Two ball bearings on a 12 mm shaft must be kept apart, with 64 mm between the facing sides of their inner rings, which are 15.8 mm across. The piece that does this turns with the shaft at 30 rpm inside a fixed 16 mm bore and passes up to 10 N of end thrust, the weight of a hub, from one inner ring to the other. It runs dry, indoors; 300 are needed a year.

Only the length matters here, since it sets where the bearings stand. So I take a plain sleeve in free-cutting steel: 15 mm bar, drilled and faced to 64 mm, with the outside left as it comes.

At 15 mm it stays within the inner rings and clears the fixed bore by 0.5 mm all round. The 12.1 mm bore slides over the shaft and leaves a wall of 1.45 mm.

The edges are broken by 0.3 mm, so each end face runs from 12.7 to 14.4 mm, or 36 mm². The 10 N of thrust gives 0.3 MPa there, so the steel needs no hardening.

The part in CadQuery (millimetres):

```python
"""Bearing spacer."""

import cadquery as cq

EDGE = 0.3
OUTPUT_BEARING = (12, 24, 6, 15.8)
REAR_BEARING_AT = 13
FRONT_BEARING_AT = 83
SPACER_D = 15
SPACER_BORE = 12.1
SPACER_AT = REAR_BEARING_AT + OUTPUT_BEARING[2]
length = FRONT_BEARING_AT - SPACER_AT

result = (
    cq.Workplane("XY")
    .circle(SPACER_D / 2)
    .circle(SPACER_BORE / 2)
    .extrude(length)
    .edges("%CIRCLE")
    .chamfer(EDGE)
)
```
